- Tells the user which type of pump head is fitted, read from in front at arm's length.
- Place: the flat front wall of the head's housing, below the shaft.
- Free area there: 50 mm wide and 13 mm high, centred under the shaft and from 15.5 to 28.5 mm below its axis, between a raised pad above and the housing's bevelled lower edge.
- The wall is 2.5 mm thick and may be recessed by up to 0.5 mm.
- Wiped often with water and 70% ethanol; cloths and gloves must not lift it.
- 3,000 a year.

Edges and corners are where a label starts to lift, so this one has no corners: it is a strip with fully round ends, 28 long and 7 high. That holds one line of type and leaves free wall all round within the 50 × 13 area.

PET film stands ethanol and is cut with a simple die. At 0.25 thick it lies flush in a recess of the same depth, which takes a tenth of the wall, so a cloth passes over the edge without catching it.

The part in OpenSCAD (millimetres):

```openscad
// Type label. The origin is on the shaft's axis, with y up.

$fn = 96;

label = [28, 7];
label_y = -23;
label_t = 0.25;

module type_label_outline() {
    translate([0, label_y])
        hull()
            for (side = [-1, 1])
                translate([side * (label[0] - label[1]) / 2, 0])
                    circle(d = label[1]);
}

linear_extrude(height = label_t)
    type_label_outline();
```
